- Outer casing of an upright gas water heater, 398 mm over the tank. It encloses at least 25 mm of foam insulation, poured in above 405 mm, that bonds to it. Round the burner end, up to 365 mm, lie 24 mm of felt blankets instead, with a soft foam ring between the two.
- Datum: heater axis, heights from the floor, angles from the front toward the right.
- Ends: it fits inside the rims of a pan (flat at 52 mm) and a cover (flat at 1,500 mm), both 450.8 mm inside and 22 mm deep. No. 8 tapping screws sit 13 mm from each flat: at -55, 46 and 175 degrees below, and at -25, 42, 155 and 222 above.
- Fittings: 43.2 mm hole at 45 degrees, height 1,321; 34.2 mm at 20 degrees, 233; 32 mm at the front, 316.
- A burner door 244 mm wide, from 79 to 179 mm high, comes out at the front. Its screws, at ±33.5 degrees and height 114, need a driver.
- An outer door hooks on at heights 91 and 159 mm, about 130 mm to each side.
- Width limit 510 mm. 100,000 a year.

Foam will back the sheet above 405 mm, and the pan's rim holds its foot round, so 0.5 mm DC01 steel is enough, painted. At 455 mm outside it leaves 28 mm for insulation and stays well inside 510 mm.

Both ends are necked to 450.2 mm, so they slip into the rims with 0.3 mm of play all round. The body then stands just proud of the rims. The necks are only 2.4 mm deep, which thin sheet takes.

The front opening spans 35.7 degrees to each side, from 74 to 183 mm, and lets the burner door through. Four tongues, 7 mm high and 8 mm long, are left standing in its sides for the outer door to hook on, which saves separate brackets. They still clear the burner door by nearly 4 mm a side. A 16 mm high notch at each side gives the driver room at the screws.

The screw holes are 2.8 mm, so the screws form their own thread in the thin sheet.

The flat sheet is larger than any blanking die here, so a laser cuts it. It is then rolled, lock seamed at the back, painted and necked.

The model, in FreeCAD:

```python
"""Jacket."""

import math

import FreeCAD as App
import Part
from FreeCAD import Vector

THIN_HOLE = 2.8  # in the jacket, where the screw draws its own collar; that is left out
JACKET_R, JACKET_T, NECK_R, NECK_RUN = 227.5, 0.5, 225.1, 6
PAN_Z = 52
COVER_Z = 1500
RIM_R = 226.2
RIM_H = 22
RIM_BEND = 3.2
JACKET_Z0, JACKET_Z1 = PAN_Z + RIM_BEND, COVER_Z - RIM_BEND
RIM_SCREW = 13  # from the flat of pan and cover
PAN_SCREWS = (-55, 46, 175)  # the rear one
COVER_SCREWS = (-25, 42, 155, 222)  # the rear two
OPENING_ANGLE, OPENING_Z0, OPENING_Z1, OPENING_CORNER = 35.7, 74, 183, 3  # behind the outer door, whose flanges have 2 of play a side
NOTCH_W, NOTCH_CORNER, NOTCH_ANGLE = 16, 7, 37  # lets a driver reach the inner door's screws
TONGUE_Z, TONGUE_H, TONGUE_L = (91, 159), 7, 8  # the outer door hangs on these
RELIEF, DRAIN, CONTROL = (45, 1321), (20, 233), (0, 316)  # angle, height
HATCH_SCREW_Z = 114
RELIEF_RING, DRAIN_RING, RING_T = (94, 40), (77, 31), 1.5  # outside and hole


def radial(angle, z, r):
    """A placement on the side of the heater: its z points outward, its y up."""
    a = math.radians(angle)
    return App.Placement(Vector(r * math.sin(a), -r * math.cos(a), z), App.Rotation(angle, 0, 90))


def turned(points):
    """A solid of revolution about z, from the (radius, z) corners of its outside, upward."""
    parts = []
    for (r0, z0), (r1, z1) in zip(points, points[1:]):
        if r0 == r1:
            parts.append(Part.makeCylinder(r0, z1 - z0, Vector(0, 0, z0)))
        else:
            parts.append(Part.makeCone(r0, r1, z1 - z0, Vector(0, 0, z0)))
    return parts[0].multiFuse(parts[1:])


def sector(r0, r1, z0, z1, angle, corner=0):
    """Part of an upright ring, as far as angle to each side of the front."""
    inner, outer = [
        Part.makeCircle(r, Vector(0, 0, z0), Vector(0, 0, 1), 270 - angle, 270 + angle) for r in (r0, r1)
    ]
    start, end = [Part.makeLine(inner.Vertexes[i].Point, outer.Vertexes[i].Point) for i in (0, 1)]
    ring = Part.Face(Part.Wire([start, outer, end, inner])).extrude(Vector(0, 0, z1 - z0))
    if corner:
        edges = [
            e for e in ring.Edges
            if isinstance(e.Curve, Part.Line) and abs(e.tangentAt(e.FirstParameter).z) < 0.001
        ]
        ring = ring.makeFillet(corner, edges)
    return ring


def pierce(d, place):
    """Punch for a hole through one wall."""
    punch = Part.makeCylinder(d / 2, 12, Vector(0, 0, -6))
    punch.Placement = place
    return punch


PAN_SCREW_AT = [radial(a, PAN_Z + RIM_SCREW, RIM_R) for a in PAN_SCREWS]
COVER_SCREW_AT = [radial(a, COVER_Z - RIM_SCREW, RIM_R) for a in COVER_SCREWS]
JACKET_HOLES = [(RELIEF, RELIEF_RING[1] + 2 * RING_T + 0.2), (DRAIN, DRAIN_RING[1] + 2 * RING_T + 0.2), (CONTROL, 32)]

low, high = PAN_Z + RIM_H + 1, COVER_Z - RIM_H - 1
outside = [(NECK_R, JACKET_Z0), (NECK_R, low), (JACKET_R, low + NECK_RUN), (JACKET_R, high - NECK_RUN), (NECK_R, high), (NECK_R, JACKET_Z1)]

opening = sector(210, 240, OPENING_Z0, OPENING_Z1, OPENING_ANGLE, OPENING_CORNER)
for side in (-1, 1):
    notch = Part.makeBox(2 * NOTCH_W, NOTCH_W, 12, Vector(-NOTCH_W - side * NOTCH_W / 2, -NOTCH_W / 2, -6))
    notch = notch.makeFillet(
        NOTCH_CORNER, [e for e in notch.Edges if abs(e.tangentAt(e.FirstParameter).z) > 0.999]
    )
    notch.Placement = radial(side * NOTCH_ANGLE, HATCH_SCREW_Z, JACKET_R)
    opening = opening.fuse(notch)
    for z in TONGUE_Z:
        tongue = Part.makeBox(2 * TONGUE_L, TONGUE_H, 50, Vector(-TONGUE_L, -TONGUE_H / 2, -25))
        tongue.Placement = radial(side * OPENING_ANGLE, z + TONGUE_H / 2, JACKET_R)
        opening = opening.cut(tongue)

# the lock seam at the back is drawn flush
jacket = turned(outside).cut(turned([(r - JACKET_T, z) for r, z in outside])).cut(opening)
for port, d in JACKET_HOLES:
    jacket = jacket.cut(pierce(d, radial(*port, JACKET_R)))
for place in PAN_SCREW_AT + COVER_SCREW_AT:
    jacket = jacket.cut(pierce(THIN_HOLE, place))

result = jacket
Part.show(result)
```
